The valves of a vacuum gripper need a hood against knocks from cartons. Positions are from the centre of the base plate's top, x along its length.

1. Plate: 246 × 186 mm, corners R50, with M3 threads at x = ±114.
2. A Ø84 column, 44 mm high, stands in the centre; the hood must lift off over it.
3. Ejector at x = −70: 52 × 56 mm and 34 high, with a Ø20 hose port on top at 36 mm. Its Ø12 silencer at x = −90 rises to 58 mm.
4. Vacuum switch at (6, −60): 20 × 20 and 28 high. Its display faces −y at 17 mm and must be readable.
5. A cable enters from above at (0, 52), in a rubber bush for a Ø8 hole in a 3 mm wall.
6. The hood needs a vent, and carries no load.
7. 800 a year.

A hood with this many openings would take long to mill or form, so at 800 a year it is moulded in ABS, 3 mm thick as the cable bush asks.

Its sides lean in by 7°, which frees it easily from the mould. A 12 mm bevel with rounded edges runs round the top, where cartons would catch a sharp corner. The roof is 43.8 mm high, just below the column's end.

The roof's holes all lie in the mould's opening direction: Ø85 for the column, Ø21 for the hose port, Ø13 for the silencer and Ø8 for the bush. Each of the first three has 0.5 mm of room all round, so the hood lifts straight off. The 13 × 13 mm display window and the 20 × 7 mm vent share the front wall, so one slide in the mould forms both.

A 4 mm high lip round the foot takes two M3 screws.

The part in CadQuery (millimetres):

```python
"""Gripper cover."""

import math
import cadquery as cq

CLEARANCE = {2: 2.4, 2.5: 2.9, 3: 3.4, 4: 4.5, 5: 5.5, 6: 6.6, 8: 9, 10: 11, 12: 13.5}  # ISO 273 medium holes

GROMMET_HOLE = 8
SPACER_BOTTOM = 84
RISER = SPACER_BOTTOM
RISER_HEIGHT = 44
GRIPPER_LENGTH = 246
GRIPPER_WIDTH = 186
GRIPPER_CORNER = 50
COVER_LIP_INSET, COVER_INSET, COVER_LIP, COVER_DRAFT, COVER_WALL = 5, 14, 4, 7, 3
COVER_BEVEL, COVER_BLEND = 12, 5  # round its top
COVER_SCREW, COVER_SCREW_COUNT, COVER_SCREW_CIRCLE = 3, 2, 228
EJECTOR_AT, EJECTOR_BOSS = (-70, 0), 20
SILENCER, SILENCER_AT = 12, -20
SWITCH_AT = (6, -60)
WINDOW, WINDOW_HEIGHT = 13, 17  # the vacuum switch's display
VENT, VENT_AT = (20, 7), (-18, 21)
LEAD_REACH = 52  # the gripper's leads run round the riser
GRIPPER_LEAD_AT = (0, LEAD_REACH)


def gripper_outline(inset, z=0):
    """The edges of the gripper's outline, counterclockwise from its left side."""
    x, y = GRIPPER_LENGTH / 2 - inset, GRIPPER_WIDTH / 2 - inset
    corner = GRIPPER_CORNER - inset
    a, b = x - corner, y - corner

    def side(start, end):
        return cq.Edge.makeLine(cq.Vector(*start, z), cq.Vector(*end, z))

    def bend(center, angle):
        return cq.Edge.makeCircle(corner, cq.Vector(*center, z), cq.Vector(0, 0, 1), angle, angle + 90)

    return [
        side((-x, b), (-x, -b)),
        bend((-a, -b), 180),
        side((-a, -y), (a, -y)),
        bend((a, -b), 270),
        side((x, -b), (x, b)),
        bend((a, b), 0),
        side((a, y), (-a, y)),
        bend((-a, b), 90),
    ]


def cover_body(inset):
    """The cover's hood, or with an inset the room in it."""
    height = RISER_HEIGHT - 0.2 - inset
    lean = height * math.tan(math.radians(COVER_DRAFT))
    # the left side and its rear corner are spline surfaces
    left, *others, corner = gripper_outline(COVER_INSET + inset)
    bottom = [left.transformGeometry(cq.Matrix()), *others, corner.transformGeometry(cq.Matrix())]
    top = gripper_outline(COVER_INSET + inset + lean, height)
    hood = cq.Solid.makeLoft([cq.Wire.assembleEdges(bottom), cq.Wire.assembleEdges(top)], True)
    return (
        cq.Workplane(obj=hood)
        .edges()
        .filter(lambda e: e.Center().z > height - 0.01)
        .chamfer(COVER_BEVEL - inset / 2)
        .edges()
        .filter(lambda e: e.Center().z > 1 and e.BoundingBox().zlen < 1)
        .fillet(COVER_BLEND - inset)
    )


def cover_windows():
    """The display's window and the vent, through the front wall."""
    front = cq.Plane.named("XZ", origin=(0, -GRIPPER_WIDTH / 4, 0))
    window = (
        cq.Workplane(front)
        .moveTo(SWITCH_AT[0], WINDOW_HEIGHT)
        .rect(WINDOW, WINDOW)
        .extrude(GRIPPER_WIDTH / 2)
        .edges("|Y")
        .fillet(1.5)
    )
    vent = cq.Workplane(front).moveTo(*VENT_AT).slot2D(*VENT).extrude(GRIPPER_WIDTH / 2)
    return window.union(vent)


silencer = (EJECTOR_AT[0] + SILENCER_AT, 0)
cover = (
    cq.Workplane("XY")
    .add(cq.Wire.assembleEdges(gripper_outline(COVER_LIP_INSET)))
    .toPending()
    .extrude(COVER_LIP, taper=COVER_DRAFT)
    .union(cover_body(0))
)
lip_top = cover.faces("|Z").faces(">Z[1]").val()
cover = cover.newObject(lip_top.innerWires()[0].Edges()).fillet(COVER_WALL / 2)
cover = cover.cut(cover_body(COVER_WALL)).cut(cover_windows())

for spot, hole in (
    ((0, 0), RISER + 1),
    (EJECTOR_AT, EJECTOR_BOSS + 1),
    (silencer, SILENCER + 1),
    (GRIPPER_LEAD_AT, GROMMET_HOLE),
):
    cover = cover.cut(
        cq.Workplane("XY", origin=(0, 0, RISER_HEIGHT - COVER_BEVEL))
        .moveTo(*spot)
        .circle(hole / 2)
        .extrude(COVER_BEVEL)
    )

screw_holes = (
    cq.Workplane("XY")
    .polarArray(COVER_SCREW_CIRCLE / 2, 0, 360, COVER_SCREW_COUNT)
    .circle(CLEARANCE[COVER_SCREW] / 2)
    .extrude(COVER_LIP)
)

result = cover.cut(screw_holes)
```
